Design the strut that makes the inner and outer links of a drone's folding wing move together. It runs between two pins whose centres are 122.8 mm apart; each has a 2.6 mm journal, 2.0 mm long between the link's face and a 4 mm head, and the strut turns on both as the wing folds. Opening the wing on the ground pushes it endwise with up to 33 N. Six are made each year, for dry outdoor use in an aircraft where every gram counts.

This is a long, thin part in compression, so buckling decides it. Cut from 6061 sheet by laser, it needs no tooling and only a tumble to take off the burrs.

The journals leave 2.0 mm for thickness. A strip 5 mm wide and 1 mm thick would buckle at π² × 69,000 × 0.417/122.8² = 19 N, which is too little. At 1.5 mm it holds 64 N, nearly twice the load, and keeps 0.5 mm of end play on the journals.

The holes are 2.8 mm, which gives 0.2 mm of running clearance. They leave 1.1 mm of metal on each side, and the journal presses on the strip with only 33/(2.6 × 1.5) = 8.5 MPa. The ends are round about the pins, and the strip is symmetric, so it fits either way round and on either wing.

The model, in FreeCAD:

```python
"""Coupler."""

import math
import FreeCAD as App
import Part
from FreeCAD import Vector

SHOULDER_X, SHOULDER_Y, ARM_PITCH, ELBOW_X, ELBOW_STEP = 88, 96, 48, 6, 54
LINK = 75
LINK_W = 5
WRIST_X = 152
INNER_LEVER, OUTER_LEVER, COUPLER_T, JOURNAL = 31, 12, 1.5, 2.6
REACH = (WRIST_X - SHOULDER_X) / 2 - ELBOW_X
FOLD = math.degrees(math.acos(REACH / LINK))  # of each link, from the span
DROP = LINK * math.sin(math.radians(FOLD))
SHOULDERS = [(SHOULDER_X, SHOULDER_Y + k * ARM_PITCH) for k in (0, 1)]
INNER_ELBOWS = [(x + REACH, y + DROP) for x, y in SHOULDERS]
OUTER_ELBOWS = [(x + 2 * ELBOW_X, y + ELBOW_STEP) for x, y in INNER_ELBOWS]
COUPLER_ENDS = [
    Vector(*INNER_ELBOWS[0], 0) - Vector(REACH, DROP, 0) * (INNER_LEVER / LINK),
    Vector(*OUTER_ELBOWS[1], 0) + Vector(REACH, -DROP, 0) * (OUTER_LEVER / LINK),
]
COUPLER = COUPLER_ENDS[1] - COUPLER_ENDS[0]

x, r = COUPLER.Length / 2, LINK_W / 2
outline = Part.Wire([
    Part.LineSegment(Vector(-x, -r, 0), Vector(x, -r, 0)).toShape(),
    Part.Arc(Vector(x, -r, 0), Vector(x + r, 0, 0), Vector(x, r, 0)).toShape(),
    Part.LineSegment(Vector(x, r, 0), Vector(-x, r, 0)).toShape(),
    Part.Arc(Vector(-x, r, 0), Vector(-x - r, 0, 0), Vector(-x, -r, 0)).toShape(),
])
result = Part.Face(outline).extrude(Vector(0, 0, COUPLER_T))
for hole_x in (-x, x):
    result = result.cut(Part.makeCylinder(JOURNAL / 2 + 0.1, COUPLER_T + 2, Vector(hole_x, 0, -1)))

Part.show(result)
```
